- Holds a flooded motor, surrounds its propeller and fixes both to a hull. 500 a year; no mould or die can be paid for.
- Datum: the motor's mounting face and axis; 0° is the hull side, and angles run anticlockwise seen from the propeller's end.
- Motor foot: 28 mm across, 5 mm thick, with a flat 13 mm from the axis at 135°. M3 × 8 countersunk screws enter at radii 8, 9.5, 8 and 9.5 mm, at 45°, 135°, 225° and 315°.
- Water ports: 5 mm, radius 10 mm, at 90°, 180° and 270°. Leads leave at 0° as three 1.4 mm tails side by side; 5.2 mm plug boots must pass, and the leads need strain relief.
- Behind the face: shaft end to 2.2 mm, clip 7 mm across.
- Turning: 28 mm bell from 6.8 to 29.8 mm; 60 mm propeller from 40 to 51.5 mm, fitted from the front.
- Hull: flat pad, three ST2.9 thread-forming screws at 20 mm pitch along the axis, 6 mm deep.
- Loads: 20 N thrust; 50 N sideways at 71 mm.
- Lake water; storage at 60 °C.

With no mould to pay for, the duct is printed in PETG, which stays firm at 60 °C. It stands on its cable end, so the cup's floor, three struts and barrel all start on the bed. Only the rail starts in the air, 10 mm up and jutting 8.4 mm from the barrel, so its lower end is printed on a support.

The wall is 2.5 mm. The mouth is 62 mm, which passes the propeller with 1 mm a side, and the barrel swells to 74 mm outside to give water room past the 35 mm cup. Seven slots feed the propeller from the side. Their 4.2 mm corner radii leave only 1.1 mm of flat to bridge.

The struts are 15 mm high and 3.5 mm thick at the middle, flaring toward both ends, where they bend most.

The cup's 4 mm floor leaves the M3 × 8 screws 4 mm of thread in the motor. A key meets the motor's flat, so it seats one way only. The 7.5 × 6.6 mm window passes the boots, and a post beside it takes a cable tie.

The rail's 2.5 mm holes are 7.5 mm deep and stay blind.

The model, in CadQuery:

```python
"""Duct, standing on its cable end: z = 0 is the bed, the motor's mounting face lies at z = 4, and +X points at the hull."""

import math
import cadquery as cq

DUCT_L, MOUTH_D, BELLY_D, WALL = 70, 66.5, 74, 2.5  # the rounded lips leave a bore of 62
LIP_R, BED_CHAMFER = 1, 0.5
SLOT_PLACES, SLOT_Z, SLOT_L, SLOT_W, SLOT_R, SLOT_EDGE_R = 8, 39, 18, 9.5, 4.2, 0.6
RAIL_L, RAIL_W, RAIL_TOP, RAIL_EDGE_R, RAIL_ROOT_R = 50, 11, 43.5, 2, 3
RAIL_HOLES, RAIL_PITCH, RAIL_HOLE_D = 3, 20, 2.5  # pilot holes for ST2.9 thread-forming hull screws
RAIL_HOLE_DEPTH = 7.5
CUP_D, CUP_BORE, CUP_RIM_Z, CUP_NOSE, CUP_NOSE_H = 35, 30, 29, 2, 3.5
STRUTS, STRUT_H = 3, 15
STRUT_T, STRUT_ROOT_T, STRUT_EDGE_R = 3.5, 7, 1.4
FLOOR_T, SEAT_H, SEAT_D = 4, 3, 28.4  # cup floor and the pilot seat of the motor
RELIEF_D, RELIEF_DEPTH, DRAIN_D = 8, 2.6, 5  # room for the shaft's end and clip
WINDOW_W, WINDOW_FROM = 7.5, 7.4  # opening in the floor that passes the leads with their splices and plugs
POST_W, POST_FROM, POST_CHEEK, POST_SILL = 4.5, 14, 1.5, 1  # the tails are tied to this post in the cup's wall
SCREW_CLEAR = 3.4
SCREW_HEAD_D = 6.72
SCREW_SPANS = (16, 19)
SCREW_POINTS = [
    (SCREW_SPANS[k % 2] / 2 * math.cos(math.radians(45 + 90 * k)),
     SCREW_SPANS[k % 2] / 2 * math.sin(math.radians(45 + 90 * k)))
    for k in range(4)
]
PORTS, PORT_D, PORT_R = 4, 5, 10  # three cooling ports; the window for the leads takes the first place
KEY_FLAT, KEY_W, KEY_TURN = 13, 11, 135  # a flat on the base's rim clocks it in the seat
MOTOR_D = 28
TAIL_D = 1.4
TIE_W = 2.5
TIE_PLAY = 0.25
TIE_BITE = 0.15
BETWEEN_SLOTS = cq.Plane.named("XZ").rotated((0, 2.5 * 360 / SLOT_PLACES, 0))


def barrel_arc(depth):
    """Three points of the barrel's outline, at a depth below its outside."""
    mouth = MOUTH_D / 2 - depth
    return (mouth, 0), (BELLY_D / 2 - depth, DUCT_L / 2), (mouth, DUCT_L)


def barrel_room():
    """All that lies inside the middle of the barrel's wall; it trims the rail and the struts."""
    arc = barrel_arc(WALL / 2)
    return (
        cq.Workplane(BETWEEN_SLOTS)
        .moveTo(*arc[0])
        .threePointArc(arc[1], arc[2])
        .lineTo(0, DUCT_L)
        .lineTo(0, 0)
        .close()
        .revolve(360, (0, 0, 0), (0, 1, 0))
    )


def rail_body():
    return (
        cq.Workplane("YZ", origin=(RAIL_TOP, 0, DUCT_L / 2))
        .slot2D(RAIL_L, RAIL_W, 90)
        .extrude(MOUTH_D / 2 - WALL - RAIL_TOP)
        .faces(">X")
        .edges()
        .fillet(RAIL_EDGE_R)
        .cut(barrel_room())
    )


def strut_body():
    """A vane from the cup to the barrel along +X, flared toward both roots and rounded on top."""
    inner, outer = SEAT_D / 2 + 0.2, BELLY_D / 2 - WALL / 2
    middle = (inner + outer) / 2
    cup_room = cq.Workplane(origin=(0, 0, FLOOR_T)).circle((CUP_D + CUP_BORE) / 4).extrude(STRUT_H)
    return (
        cq.Workplane()
        .moveTo(inner, -STRUT_ROOT_T / 2)
        .threePointArc((middle, -STRUT_T / 2), (outer, -STRUT_ROOT_T / 2))
        .lineTo(outer, STRUT_ROOT_T / 2)
        .threePointArc((middle, STRUT_T / 2), (inner, STRUT_ROOT_T / 2))
        .close()
        .extrude(STRUT_H)
        .faces(">Z")
        .edges("%CIRCLE")
        .fillet(STRUT_EDGE_R)
        .intersect(barrel_room())
        .cut(cup_room)
    )


def tie_loop(t):
    """A band of thickness t round the post and the tails on it."""
    near, far = POST_FROM - TAIL_D + TIE_BITE, CUP_D / 2
    plane = cq.Plane(origin=((near + far) / 2, 0, POST_SILL))
    band = (
        cq.Workplane(plane)
        .rect(far - near + 2 * t, POST_W + 2 * t)
        .extrude(TIE_W + TIE_PLAY)
        .edges("|Z")
        .fillet(TAIL_D / 2 + t)
    )
    post = (
        cq.Workplane(plane)
        .rect(far - near, POST_W)
        .extrude(TIE_W + TIE_PLAY)
        .edges("|Z")
        .fillet(TAIL_D / 2)
    )
    return band.cut(post)


outside, inside, rail, strut = barrel_arc(0), barrel_arc(WALL), rail_body(), strut_body()

# Barrel
wall = (
    cq.Sketch()
    .arc(*outside)
    .segment(outside[2], inside[2])
    .arc(*inside[::-1])
    .segment(inside[0], outside[0])
    .assemble()
    .reset()
    .vertices(">Y")
    .fillet(LIP_R)
    .reset()
    .vertices("<Y")
    .chamfer(BED_CHAMFER)
    .reset()
)
duct = cq.Workplane(BETWEEN_SLOTS).placeSketch(wall).revolve(360, (0, 0, 0), (0, 1, 0))

# Mounting rail, blended into the barrel
rail_root = cq.selectors.BoxSelector(
    (MOUTH_D / 2, -RAIL_W, 0), (BELLY_D / 2 + 1, RAIL_W, DUCT_L), boundingbox=True
)
duct = duct.union(rail).edges(rail_root).fillet(RAIL_ROOT_R)
duct = duct.cut(
    cq.Workplane("YZ", origin=(RAIL_TOP, 0, DUCT_L / 2))
    .rarray(1, RAIL_PITCH, 1, RAIL_HOLES)
    .circle(RAIL_HOLE_D / 2)
    .extrude(-RAIL_HOLE_DEPTH)
)

# Ring of slots, the rail taking the first place
slot = (
    cq.Workplane("YZ", origin=(0, 0, SLOT_Z))
    .rect(SLOT_W, SLOT_L)
    .extrude(BELLY_D)
    .edges("|X")
    .fillet(SLOT_R)
)
for k in range(1, SLOT_PLACES):
    duct = duct.cut(slot.rotate((0, 0, 0), (0, 0, 1), 360 * k / SLOT_PLACES))
skin = max(duct.faces().vals(), key=lambda face: face.BoundingBox().ylen)
slots = [wire for wire in skin.innerWires() if wire.BoundingBox().zlen < SLOT_L + 1]
duct = duct.newObject([edge for wire in slots for edge in wire.Edges()]).fillet(SLOT_EDGE_R)

# Motor cup with its pilot seat
seat, bore = SEAT_D / 2, CUP_BORE / 2
cup = (
    cq.Workplane("XZ")
    .polyline([
        (DRAIN_D / 2, 0), (CUP_D / 2 - CUP_NOSE, 0), (CUP_D / 2, CUP_NOSE_H), (CUP_D / 2, CUP_RIM_Z),
        (bore, CUP_RIM_Z), (bore, FLOOR_T + SEAT_H + bore - seat), (seat, FLOOR_T + SEAT_H), (seat, FLOOR_T),
        (RELIEF_D / 2, FLOOR_T), (RELIEF_D / 2, FLOOR_T - RELIEF_DEPTH), (DRAIN_D / 2, FLOOR_T - RELIEF_DEPTH),
    ])
    .close()
    .revolve(360, (0, 0, 0), (0, 1, 0))
    .faces(">Z")
    .edges()
    .chamfer(BED_CHAMFER)
)
duct = duct.union(cup)

# Struts, one opposite the rail
for k in range(STRUTS):
    duct = duct.union(strut.rotate((0, 0, 0), (0, 0, 1), 180 + 360 * k / STRUTS))

# Motor screws and ports
duct = (
    duct.copyWorkplane(cq.Workplane("YX"))  # faces down, with x and y swapped
    .pushPoints([(y, x) for x, y in SCREW_POINTS])
    .cskHole(SCREW_CLEAR, SCREW_HEAD_D, 90, depth=FLOOR_T)
)
duct = duct.cut(
    cq.Workplane()
    .polarArray(PORT_R, 360 / PORTS, 360 / PORTS, PORTS - 1, fill=False)
    .circle(PORT_D / 2)
    .extrude(FLOOR_T)
)

# Key for the flat of the motor base, with the seat's lead-in
key = KEY_FLAT + (SEAT_D - MOTOR_D) / 2
duct = duct.union(
    cq.Workplane("XZ")
    .polyline([(key, FLOOR_T), (bore, FLOOR_T), (bore, FLOOR_T + SEAT_H + bore - key), (key, FLOOR_T + SEAT_H)])
    .close()
    .extrude(KEY_W / 2, both=True)
    .rotate((0, 0, 0), (0, 0, 1), KEY_TURN)
)

# Window for the leads, and the post with the way of the tie
duct = duct.union(
    cq.Workplane(origin=(POST_FROM, 0, 0))
    .box(CUP_D / 2 - POST_FROM, WINDOW_W + 2 * POST_CHEEK, FLOOR_T, centered=(False, True, False))
)
duct = duct.cut(
    cq.Workplane()
    .moveTo(POST_FROM, -WINDOW_W / 2)
    .lineTo(POST_FROM, WINDOW_W / 2)
    .lineTo(WINDOW_FROM + WINDOW_W / 2, WINDOW_W / 2)
    .threePointArc((WINDOW_FROM, 0), (WINDOW_FROM + WINDOW_W / 2, -WINDOW_W / 2))
    .close()
    .extrude(FLOOR_T)
)
duct = duct.cut(tie_loop((WINDOW_W - POST_W) / 2))

result = duct
```
